- Job: hold a stepper motor's stator, carry its heat away and keep two bearing caps in line.
- Measure from the front joint face, z = 0. The rear cap's joint face is at z = 56.
- Stator stack: 52.99 mm outside, z = 10 to 46, with two keys 3.3 mm wide reaching a 28 mm radius at 30° and 210°. It goes in from the rear and must still be gripped 85 K above room temperature.
- Cap spigots, 2.5 mm long: 51.99 mm in front, 52.99 mm behind.
- Four M3 tie screws run through at a 28.2 mm radius, at 60°, 150°, 240° and 330°.
- A 2 mm dowel at (12, -26) enters each end by 4 mm.
- Outside: within 57 mm square. Mounting screws with 7 mm heads at (±23.57, ±23.57) are driven from behind.
- Torque on the stack: 1.15 N m.
- Yearly need: 6,000, for dry indoor use.

Apart from the dowel holes, everything outside the bore keeps one section from end to end: the square, the corner reliefs for the mounting screws, and the channels for tie screws and keys. An extrusion gives all of that for the price of a saw cut, and 6063 conducts the stator's heat well.

The stator's seat is bored to 52.9 mm, 0.09 mm under the stack. Heated to 150 °C, the shell opens by about 0.16 mm and drops over it. At 85 K of warming some 0.04 mm of grip remains, and the 3.4 mm channels hold the keys if it slips.

The front bore is 52 mm, which leaves a 0.45 mm shoulder at z = 10 to stop the stack. The rear bore is 53 mm; it centres the rear cap's spigot and lets the hot shell start over the stack with room to spare. All seats are turned in one chucking to keep the caps coaxial. The price of the reliefs is a wall of only 1.2 mm at their roots.

CAD program (FreeCAD, mm):

```python
"""Shell. Its front joint face lies at z = 0; the constants ending in _Z count from the motor's flange face, 4.5 mm in front of it."""

import math
import FreeCAD as App
import Part
from FreeCAD import Vector

FRAME = 57
RELIEF_AT, RELIEF_R, EDGE_R = 18.25, 4.5, 1.2  # corner reliefs: their walls from the axis, root radius, outer edges
FLANGE_T = 4.5
SHELL_L = 56
SHELL_Z = FLANGE_T
REAR_CAP_Z = SHELL_Z + SHELL_L
FRONT_BORE = 52
MAIN_BORE = 53
STATOR_SEAT = 52.9
LEAD_IN = 0.4
TIE_R = 28.2
TIE_ANGLE = 60
CHANNEL_W, KEY_ANGLES = 3.4, (30, 210)  # the shell's channels for tie screws and stator keys
DOWEL_AT = (12, -26)
DOWEL_FREE = 2.03
DOWEL_DRILL_L = 5
SHEET_T = 0.5
STATOR_SHEETS = 72
STACK_Z = 14.5
STACK_L = STATOR_SHEETS * SHEET_T
STACK_END_Z = STACK_Z + STACK_L

AXIS = Vector(0, 0, 1)


def slope(angle):
    return math.tan(math.radians(angle))


def turned(points):
    """A half section (radius, z), revolved about Z."""
    corners = [Vector(r, 0, z) for r, z in points]
    face = Part.Face(Part.makePolygon(corners + corners[:1]))
    return face.revolve(Vector(0, 0, 0), AXIS, 360)


def frame_block(length):
    """The square frame with its four corner reliefs."""
    a, h = RELIEF_AT, FRAME / 2
    corners = [Vector(x, y, 0) for x, y in (
        (h, -a), (h, a), (a, a), (a, h), (-a, h), (-a, a),
        (-h, a), (-h, -a), (-a, -a), (-a, -h), (a, -h), (a, -a))]
    block = Part.Face(Part.makePolygon(corners + corners[:1])).extrude(Vector(0, 0, length))

    def upright(shape, outer):
        return [e for e in shape.Edges
                if e.BoundBox.ZLength > length - 0.01
                and (max(abs(e.CenterOfMass.x), abs(e.CenterOfMass.y)) > h - 0.01) == outer]

    block = block.makeFillet(RELIEF_R, upright(block, False))
    return block.makeFillet(EDGE_R, upright(block, True))


def channel(angle):
    """An open channel with a round bottom, running the length of the shell."""
    inner, w = TIE_R - 6, CHANNEL_W / 2
    a, b = Vector(inner, -w, 0), Vector(TIE_R, -w, 0)
    c, d = Vector(TIE_R, w, 0), Vector(inner, w, 0)
    wire = Part.Wire([
        Part.LineSegment(a, b).toShape(),
        Part.Arc(b, Vector(TIE_R + w, 0, 0), c).toShape(),
        Part.LineSegment(c, d).toShape(),
        Part.LineSegment(d, a).toShape(),
    ])
    return Part.Face(wire).extrude(Vector(0, 0, SHELL_L)).rotated(Vector(0, 0, 0), AXIS, angle)


def dowel_hole(d):
    """What is taken away below z = 0, with a countersink and a drill point."""
    r, sink = d / 2, d + 0.4
    return turned([(0, 0.5), (sink / 2 + 0.5, 0.5), (r, r - sink / 2),
                   (r, -DOWEL_DRILL_L), (0, -DOWEL_DRILL_L - r / slope(59))])


SHOULDER_DEPTH, SEAT_DEPTH = REAR_CAP_Z - STACK_Z, REAR_CAP_Z - STACK_END_Z  # the two ends of the stator's seat, from the shell's rear face

# The extrusion, with open channels for the tie screws and the stator's keys
shell = frame_block(SHELL_L)
for angle in (*(TIE_ANGLE + 90 * k for k in range(4)), *KEY_ANGLES):
    shell = shell.cut(channel(angle))

# The bores and the stator's seat, from front to rear
bore = turned([
    (0, -1),
    (FRONT_BORE / 2 + LEAD_IN + 1, -1),
    (FRONT_BORE / 2, LEAD_IN),
    (FRONT_BORE / 2, SHELL_L - SHOULDER_DEPTH),
    (STATOR_SEAT / 2, SHELL_L - SHOULDER_DEPTH),
    (STATOR_SEAT / 2, SHELL_L - SEAT_DEPTH),
    (MAIN_BORE / 2, SHELL_L - SEAT_DEPTH + 1),
    (MAIN_BORE / 2, SHELL_L - LEAD_IN),
    (MAIN_BORE / 2 + LEAD_IN + 1, SHELL_L + 1),
    (0, SHELL_L + 1),
])
# The seam of the bore lies in a key channel, so that it splits no face
shell = shell.cut(bore.rotated(Vector(0, 0, 0), AXIS, KEY_ANGLES[0]))

dowel = dowel_hole(DOWEL_FREE)
front_dowel = dowel.rotated(Vector(0, 0, 0), Vector(1, 0, 0), 180).translated(Vector(*DOWEL_AT, 0))
rear_dowel = dowel.translated(Vector(*DOWEL_AT, SHELL_L))
shell = shell.cut(front_dowel).cut(rear_dowel)

result = shell.removeSplitter()
Part.show(result)
```
